Two of these brackets hang a panel in a 19 inch rack, one at each side, which makes 8,000 a year. From the panel's middle (x), its front face (y) and mid-height (z), the post's face lies at y = -1 with M6 screws at x = 232.55, z = ±15.875; the panel's side is at x = 211.5 from y = 10.5 back, with M4 threads at y = 24 and 60, z = 0; the outer edge is at x = 241.3, everything behind the post's face stays within x = 225, and the height within 43.66 mm. Each carries half of 63 N in weight, and a knock on the open drawer adds 125 N sideways together with 107 N fore or aft at the rack screws.

An angle of 2 mm S235 does this. At 8,000 a year a progressive die pays, and the powder wants rounded corners: 3.5 mm at the outer edge and 2 mm on the leg. The shape is symmetrical about mid-height, so the same ear turned over serves the other side.

The flange is 43 mm high, with 12 x 7 mm slots that give the M6 screws sideways play. The leg narrows to 30 mm behind the bend and runs back to y = 70, past both M4 screws.

The fore and aft force acts 20 mm outboard of the leg: 107 x 20 = 2.1 N m. The sideways force adds 125 x 26 = 3.3 N m at the first screw. Over (30 - 4.5) x 2² / 6 = 17 mm³ the sum would pass the 235 MPa yield if the flange could turn. Clamped flat to the post by two screws, it shares the moment, so this case must be tested.

CAD program (CadQuery, mm):

```python
"""Ear. The right ear; turned over, it is the left one."""

import cadquery as cq

RACK_W = 482.6
RACK_PITCH, RACK_RISE, RACK_SLOT = 465.1, 31.75, (12, 7)
M4_CLEAR = 4.5
COVER_X = 211.5
EAR_T, EAR_H, EAR_FRONT, EAR_R, EAR_SHOULDER = 2, 43, -3, 3.5, 9
LEG_END, LEG_H, LEG_R = 70, 30, 2
EAR_SCREW_YS = (24, 60)

ear = (
    cq.Workplane("XY")
    .moveTo(COVER_X, LEG_END)
    .lineTo(COVER_X, EAR_FRONT + 2 * EAR_T)
    .tangentArcPoint((COVER_X + 2 * EAR_T, EAR_FRONT), relative=False)
    .lineTo(RACK_W / 2, EAR_FRONT)
    .lineTo(RACK_W / 2, EAR_FRONT + EAR_T)
    .lineTo(COVER_X + 2 * EAR_T, EAR_FRONT + EAR_T)
    .tangentArcPoint((COVER_X + EAR_T, EAR_FRONT + 2 * EAR_T), relative=False)
    .lineTo(COVER_X + EAR_T, LEG_END)
    .close()
    .extrude(EAR_H / 2, both=True)
)

leg_sides = (
    cq.Workplane("YZ", origin=(COVER_X, 0, 0))
    .pushPoints([(EAR_SHOULDER + LEG_END / 2, k * (LEG_H + EAR_H) / 2) for k in (-1, 1)])
    .rect(LEG_END, EAR_H)
    .extrude(2 * EAR_T, both=True)
)
ear = ear.cut(leg_sides)
ear = ear.edges("|Y").edges(">X").fillet(EAR_R)
ear = ear.edges("|X").filter(lambda e: e.Center().y > EAR_SHOULDER - 1).fillet(LEG_R)

slots = (
    cq.Workplane("XZ")
    .pushPoints([(RACK_PITCH / 2, -RACK_RISE / 2), (RACK_PITCH / 2, RACK_RISE / 2)])
    .slot2D(*RACK_SLOT)
    .extrude(-EAR_FRONT)
)
screw_holes = (
    cq.Workplane("YZ", origin=(COVER_X, 0, 0))
    .pushPoints([(y, 0) for y in EAR_SCREW_YS])
    .circle(M4_CLEAR / 2)
    .extrude(2 * EAR_T, both=True)
)

result = ear.cut(slots).cut(screw_holes)
```
